- Turns an encoder's code disc with the motor shaft.
- Datum: the motor's rear face, z backward.
- Coupling: its disc ends at z −3.4. A tongue 4.005 wide and 16 long stands from it to z −0.1 and must drive without backlash. Leave 0.6 of axial room for heat.
- Housing: a 13.5 hole up to z 3.3. The spindle passes it from behind, with its bearings already on.
- Wave spring: 15.7 outside, 12.6 inside, at z 3.3 to 4, against the first bearing's outer ring. It lies in the housing before the spindle goes in.
- Bearings: two, bore 8, width 5, at z 4 to 9 and 12 to 17, with a spacer between. Inner rings are 10.6 outside.
- Disc hub: bore 8, from z 17 to 25, glued.
- Turn-counting magnet: 6 × 2.5, glued, its rear face at z 26.
- 4000 rpm, slight torque, 100 °C.
- Quantity: 10,000 a year.

Torque is slight, so true running decides the design. Stainless 303 turns well, needs no coating that would spoil the fits, and hardly disturbs the magnet's field.

The head is 12 across, from z −2.8 to 2. It passes the wave spring's 12.6 with 0.3 to spare all round, and the 13.5 hole with 0.75. A slot 4 wide and 3.5 deep takes the tongue with a light push, and its floor at z 0.7 stays 0.8 beyond the tongue's end.

Behind the head a 10.4 shoulder ends at z 4. It supports the first inner ring without touching anything outside that ring's 10.6. The journal is ground to 8.005 for both bearings, a light press.

From z 16.8 the diameter drops to 7.97, which leaves a thin glue gap in the hub's bore. A pocket 6.1 across and 1.5 deep in the rear end centres the magnet and lets it stand out by 1 mm.

CAD program (CadQuery, mm):

```python
"""Encoder shaft."""

import cadquery as cq

FRONT_L = 41
STACK_L = 110
REAR_L = 44
STACK_END = FRONT_L + STACK_L
REAR_FACE = STACK_END + REAR_L
LEAD_IN = 0.5
ENCODER_BEARING = (8, 16, 5, 10.6)  # 688
SHAFT_END = 189
SLOT_W = 4
SLOT_DEPTH = 3.5
COUPLING_T = 2
COUPLING_PLAY = 0.6
ENCODER_BEARING_Z = 4
SPACER_L = 3
SECOND_BEARING_Z = ENCODER_BEARING_Z + ENCODER_BEARING[2] + SPACER_L
HUB_Z = SECOND_BEARING_Z + ENCODER_BEARING[2]
HEAD_START = SHAFT_END - REAR_FACE + COUPLING_T + 2 * COUPLING_PLAY
HEAD_D, HEAD_END, HUB_NOSE_D, SPINDLE_D, HUB_SEAT_D = 12, 2, 10.4, ENCODER_BEARING[0] + 0.005, 7.97
HUB_L = 8
POCKET_D = 6.1
POCKET_DEPTH = 1.5


head, nose, r, seat, end = HEAD_D / 2, HUB_NOSE_D / 2, SPINDLE_D / 2, HUB_SEAT_D / 2, HUB_Z + HUB_L
part = (
    cq.Workplane("XZ")
    .polyline([
        (0, HEAD_START), (head - 0.3, HEAD_START), (head, HEAD_START + 0.3), (head, HEAD_END),
        (nose, HEAD_END), (nose, ENCODER_BEARING_Z), (r, ENCODER_BEARING_Z),
        (r, HUB_Z - 0.2), (seat, HUB_Z - 0.2), (seat, end - LEAD_IN), (seat - LEAD_IN, end), (0, end),
    ])
    .close()
    .revolve(360, (0, 0, 0), (0, 1, 0))
    .faces(">Z").workplane(origin=(0, 0, end))
    .hole(POCKET_D, POCKET_DEPTH)
)
slot = cq.Workplane("XY", origin=(0, 0, HEAD_START)).box(SLOT_W, HEAD_D + 2, 2 * SLOT_DEPTH)

result = part.cut(slot)
```
